On a spraying drone, soft hoses feed two of the nozzles. This fitting joins a hose end to a plastic body, and is bonded in for good.

What it must meet:
- Socket in the body: 12.1 mm bore, 12 mm deep.
- Hose: polyurethane, 7 mm inside and 11 mm outside, with an ear clamp 6 mm wide.
- Liquid: water-based spray, up to 3 bar, 0.17 L/min.
- At each landing the hose is pushed aside on the ground; take 20 N sideways at the hose end of the fitting.
- It flies, so spare grams count.
- 40 a year.

A barb for a 7 mm hose has little wall left round its bore, and this one is bent at every landing. I turn it from brass. With a 4.5 mm bore the wall is 1.25 mm, and 20 N at 15 mm gives 300 / 28 mm³ = 11 MPa at the root. The liquid moves at only 0.2 m/s.

The barb is 15 mm long. Three ridges, 0.4 mm high, hold the hose, and the clamp closes over two of them. A collar of 13.8 mm stops the spigot at the socket's mouth and the hose at its other side.

The spigot is 12 mm in diameter and length, which leaves a thin bond line. It needs no thick wall, so it is bored out to 9 mm. That takes 4.9 g of brass from each fitting.

The model, in OpenSCAD:

```openscad
// Small hose tail.

$fn = 96;

SMALL_PIPE_D = 12;
SMALL_SOCKET_L = 12;
SMALL_HOSE = [7, 11];
SMALL_BARB_L = 15;
BARB_COLLAR = 3;
BARB_RIDGE = 0.4;
eps = 0.01;

// Three ridges for a hose of bore d, from the root to the tip.
function barb(d, start, length) =
    let (step = (length - 6) / 3)
    [
        [d / 2, start],
        for (k = [0:2]) each [
            [d / 2, start + 6 + k * step],
            [d / 2 + BARB_RIDGE, start + 6.4 + k * step]
        ],
        [d / 2 - 0.3, start + length]
    ];

function tail_outside(spigot_d, spigot_l, hose, length) = [
    [spigot_d / 2 - 0.4, -spigot_l],
    [spigot_d / 2, 0.4 - spigot_l],
    [spigot_d / 2, 0],
    [spigot_d / 2 + 0.9, 0],
    [spigot_d / 2 + 0.9, BARB_COLLAR],
    each barb(hose[0], BARB_COLLAR, length)
];

SMALL_TAIL = tail_outside(SMALL_PIPE_D, SMALL_SOCKET_L, SMALL_HOSE, SMALL_BARB_L);
SMALL_TAIL_BORE = 4.5;
SMALL_TAIL_MOUTH = [9, SMALL_SOCKET_L];  // diameter, depth

// A round piece with a bore right through.
module hollow(outside, bore_d) {
    rotate_extrude()
        polygon([
            [bore_d / 2, outside[0][1]],
            each outside,
            [bore_d / 2, outside[len(outside) - 1][1]]
        ]);
}

difference() {
    hollow(SMALL_TAIL, SMALL_TAIL_BORE);
    translate([0, 0, -SMALL_SOCKET_L - eps])
        cylinder(d = SMALL_TAIL_MOUTH[0], h = SMALL_TAIL_MOUTH[1] + eps);
}
```
